A drone's slide-in battery needs a housing for three soft pouch cells, each 11 x 76 x 42 mm and 66 g, that stand side by side between foam pads and must be kept from knocks; the housing must go out by itself when a flame is taken away. Heights count from the aircraft's floor, on which it slides along two rails, 0.3 mm high at the back and 1.1 mm at the front: the bay is 42.4 mm wide, with a ceiling at 49.1 mm at the sides and 52.2 mm in the middle, and it ends 99.4 mm ahead of the plane where a rear cap is joined on for good by a tongue 1.5 mm deep. Ramps in the bay's last 12 mm narrow it to 40.1 mm and lower the middle of its ceiling to 51 mm. A connector body of 23 x 7.6 mm faces forward through the front end, centred 6.7 mm up. A hard landing loads it with twice the pack's 250 g, and 15,000 are made a year.

Pouch cells need a closed, flame-rated box, so I use V0 polycarbonate. It is tough, and the cap can be welded to it ultrasonically. Two flat rims would give the weld nothing to start on, so the case's rim carries a pointed ridge 0.5 mm high and 0.6 mm wide, which melts first and spreads between the two. It runs all round, save for 10 mm in the middle of the roof, where the cap is notched for its latch.

The case is a deep cup, 98.8 mm long up to its rim and 41.8 mm wide, moulded in one piece and parted at its mouth. Walls of 1.2 mm leave room for the cells and their foam. The sides draw in 0.6° toward the front, about 1 mm each over the length. That frees the long core and also lets the narrower front end find the bay easily.

The roof follows the bay's arched ceiling, with 0.3 to 0.4 mm to spare at the mouth. Inside corners have a radius of at least 0.7 mm. The plastic enters at the middle of the front end, so it runs evenly down the roof and the two side walls, and the mark stays out of sight. A rectangular opening below it takes the connector; the plastic parts round it and leaves a weld line along the floor.

The part in build123d (millimetres):

```python
"""Battery case, as it lies in the aircraft: the floor is at z = 60.8, the front faces -y, and the cap joins at y = 78."""

import math
from build123d import *

WALL = 1.4
DRAFT = 1
PIN_DRAFT = 0.6
CORNER_R = WALL / 2
REAR = dict(hinge=(43, 58), z=60, length=121.5, root=14, way=1)
SEAT_Z = 0.8
FLOOR_TOP = REAR["z"] + SEAT_Z
BLADES = 8
BLADE_PITCH = 2.5
CONTACT_Z = 67.5
PACK_W, PACK_FLOOR, PACK_EAVE, PACK_PEAK = 41.8, FLOOR_TOP + 0.2, 109.6, 114.6
PACK_NOSE = -20.8
PACK_JOINT = 78
PACK_WALL = 1.2
PACK_R, PACK_ROOM_R = 1.5, 3.3  # the lower corners of the outside, and of the outline from which the inside is set off
WELD_RIDGE, WELD_GAP = (0.6, 0.05, 0.5), 10  # widths at the root and the tip, and height; the gap lies where the cap is notched for its latch
ALONG_Y = Plane((0, 0, 0), (-1, 0, 0), (0, 1, 0))  # sketch x, y are -x, z
CUT = Mode.SUBTRACT
ANYWHERE = (-math.inf, math.inf)


def tan(degrees):
    return math.tan(math.radians(degrees))


def rect(x0, x1, y0, y1):
    return [(x0, y0), (x1, y0), (x1, y1), (x0, y1)]


def centred(w, h, x=0, y=0):
    return rect(x - w / 2, x + w / 2, y - h / 2, y + h / 2)


def outline(points, z=0, inset=0, r=0):
    """A closed wire through corners (x, y, own radius), anticlockwise, moved in by inset."""
    flat, marks = [Vector(p[0], p[1], z) for p in points], []
    for i, p in enumerate(flat):
        a, b = (p - flat[i - 1]).normalized(), (flat[(i + 1) % len(flat)] - p).normalized()
        turn = math.atan2(a.cross(b).Z, a.dot(b))
        inward = Vector(-a.Y - b.Y, a.X + b.X).normalized()
        p = p + inward * (inset / math.cos(turn / 2))
        radius = points[i][2] if len(points[i]) > 2 else r
        if radius:
            radius = max(radius - math.copysign(1, turn) * inset, 0.25)
            run = radius * abs(math.tan(turn / 2))
            marks.append((p - a * run, p + inward * math.copysign(radius / math.cos(turn / 2) - radius, turn), p + b * run))
        else:
            marks.append((p,))
    edges = []
    for mark, following in zip(marks, marks[1:] + marks[:1]):
        edges += [Edge.make_three_point_arc(*mark)] if len(mark) > 1 else []
        edges.append(Edge.make_line(mark[-1], following[0]))
    return Wire(edges)


def stack(points, levels, r=0, at=Plane.XY):
    """The outline lofted straight through levels (z, inset)."""
    return Solid.make_loft([at * outline(points, z, inset, r) for z, inset in levels], ruled=True)


def drafted(points, z0, z1, r=0, draft=DRAFT, inset=0, at=Plane.XY):
    """The outline at z0, narrowing toward z1."""
    return stack(points, [(z0, inset), (z1, inset + abs(z1 - z0) * tan(draft))], r, at)


def prism(points, z0, z1, r=0, inset=0, at=Plane.XY):
    return Solid.extrude(at * Face(outline(points, z0, inset, r)), at.z_dir * (z1 - z0))


def inside_corners(builder, select=Select.ALL, x=ANYWHERE, y=ANYWHERE, z=ANYWHERE):
    """The sharp inside corners whose middles lie within the spans; x counts to both sides."""
    within = lambda p: all(low <= v <= high for v, (low, high) in zip((abs(p.X), p.Y, p.Z), (x, y, z)))
    sides = {edge: [] for edge in builder.edges(select) if within(edge @ 0.5)}
    for face in builder.faces():
        for edge in face.edges():
            if edge in sides:
                sides[edge].append((face.normal_at(edge @ 0.5), edge % 0.5))
    sharp = lambda a, b: a[0].get_angle(b[0]) > 50 and a[0].cross(b[0]).dot(a[1]) < 0
    return [edge for edge, met in sides.items() if len(met) == 2 and sharp(*met)]


def pack_section(floor=PACK_FLOOR, r=PACK_R):
    return [(-PACK_W / 2, floor, r), (PACK_W / 2, floor, r), (PACK_W / 2, PACK_EAVE, 4), (0, PACK_PEAK, 70), (-PACK_W / 2, PACK_EAVE, 4)]


def pack_room(t):
    return drafted(pack_section(r=PACK_ROOM_R if t else PACK_R), PACK_JOINT + t, PACK_NOSE + t, draft=PIN_DRAFT, inset=t - t * tan(PIN_DRAFT), at=ALONG_Y)


def plug_section():
    return centred(BLADES * BLADE_PITCH + 3, 7.6, 0, CONTACT_Z)


def weld_ridge():
    """The ridge along the middle of the rim, which melts to weld the cap on."""
    root, tip, high = WELD_RIDGE
    flank = lambda way: stack(pack_section(), [(PACK_JOINT, (PACK_WALL + way * root) / 2), (PACK_JOINT + high, (PACK_WALL + way * tip) / 2)], at=ALONG_Y)
    gap = prism(centred(WELD_GAP, 10, 0, PACK_PEAK), PACK_JOINT - 1, PACK_JOINT + 1, at=ALONG_Y)
    return flank(-1).cut(flank(1), gap)


with BuildPart() as case:
    add(pack_room(0))
    add(pack_room(PACK_WALL), mode=CUT)
    fillet(inside_corners(case), CORNER_R)
    add(weld_ridge())  # after the fillets, so that its root stays sharp
    add(prism(plug_section(), PACK_NOSE - 1, PACK_NOSE + 3, 0.6, -0.05, ALONG_Y), mode=CUT)

result = case.part
```
